Design the fixed outer tube of a telescoping table leg. A connector with a 23.46 mm shank and a 25 mm flange is pressed into its top, 360 mm above the floor; the shank has two shallow dishes, 6 mm wide and 0.75 mm deep, one above the other, 6 and 13 mm below the flange. The tube ends 133 mm above the floor in a 25 mm collar, whose inner ring is 5 mm wide, 0.4 mm deep and 12 mm above the tube's end.

A 22 mm tube slides inside, topped by a plug with a 22.9 mm flange. The plug must not pull out: its flange has to stop about 37 mm above the lower end. Anywhere above that, a lock presses two shoes against the bore with 820 N each. A foot may be knocked with 50 N. It is handled bare outdoors; 80,000 a year.

The shank and collar call for 25 mm outside and a 0.8 mm wall, 227 mm long. Drawn 6061-T6 tube suits: the knock bends its top with 50 × 360 = 18 N·m, or 50 MPa. The shoes also spring it slightly oval, at an estimated 130 to 165 MPa, which helps to keep up their grip.

A rolled bead stops the plug without a separate part. It is 0.55 mm deep and centred 35 mm from the lower end. That narrows the bore to 22.3 mm, which catches the flange by 0.3 mm a side yet clears the sliding tube by 0.15 mm. A second bead, 0.4 mm deep and 12 mm up, receives the collar. Both are shallow because the hard alloy stretches little.

The tube is sawn, beaded and anodised. Two dimples, 6 mm wide and 0.75 mm deep, are punched into the connector's dishes at assembly.

The model, in CadQuery:

```python
"""Upper tube, upright; z = 0 is its lower end, 133 mm above the floor."""

import cadquery as cq

HEIGHT = 400
PANEL_T = 10
UNDER = HEIGHT - PANEL_T
SOCKET_H = 26
FLANGE_T = 4
UPPER_D = 25
TRAVEL = 120
UPPER_WALL = 0.8
UPPER_BORE = UPPER_D - 2 * UPPER_WALL
COLLAR_LIP, SNAP_AT, SNAP_DEPTH = 3, 12, 0.4  # the collar snaps into a second, shallower bead
BEAD_AT, BEAD_W, BEAD_DEPTH = 35, 5, 0.55
FOOT_H = 10
STAKE, STAKE_ROW, STAKE_TURN = (6, 0.75), (6, 13), -45  # these key the shanks, and are shallow enough for hard tube
MOUTH_Z, COLLAR_Z = UNDER - SOCKET_H, FOOT_H + TRAVEL
UPPER_Z = COLLAR_Z + COLLAR_LIP
UPPER_L = MOUTH_Z - FLANGE_T - UPPER_Z


def dimples(face_d, size, heights, *turns):
    """The dishes that a ball-nosed punch leaves in a round face."""
    (width, depth), run_out = size, 0.1
    ball_r = (width**2 / 4 + depth**2) / (2 * depth)
    nose = (
        cq.Workplane("XY")
        .sphere(ball_r)
        .translate((ball_r, 0, 0))
        .intersect(cq.Workplane("XY").box(2 * (depth + run_out), 2 * ball_r, 2 * ball_r))
    )
    return [
        nose.translate((face_d / 2 - depth, 0, z)).rotate((0, 0, 0), (0, 0, 1), turn)
        for z in heights
        for turn in turns
    ]


beads = ((SNAP_AT, SNAP_DEPTH), (BEAD_AT, BEAD_DEPTH))
bore_r, outer_r = UPPER_BORE / 2, UPPER_D / 2

# up the outside, then down the bore
section = cq.Workplane("XZ").moveTo(bore_r, 0).lineTo(outer_r, 0)
for z, depth in beads:
    section = section.lineTo(outer_r, z - BEAD_W / 2).threePointArc((outer_r - depth, z), (outer_r, z + BEAD_W / 2))
section = section.lineTo(outer_r, UPPER_L).lineTo(bore_r, UPPER_L)
for z, depth in reversed(beads):
    section = section.lineTo(bore_r, z + BEAD_W / 2).threePointArc((bore_r - depth, z), (bore_r, z - BEAD_W / 2))
part = section.close().revolve(360, (0, 0, 0), (0, 1, 0))

stakes = [UPPER_L - at for at in STAKE_ROW]
for dimple in dimples(UPPER_BORE, STAKE, stakes, STAKE_TURN):
    part = part.union(dimple)
for dimple in dimples(UPPER_D, STAKE, stakes, STAKE_TURN):
    part = part.cut(dimple)

result = part
```
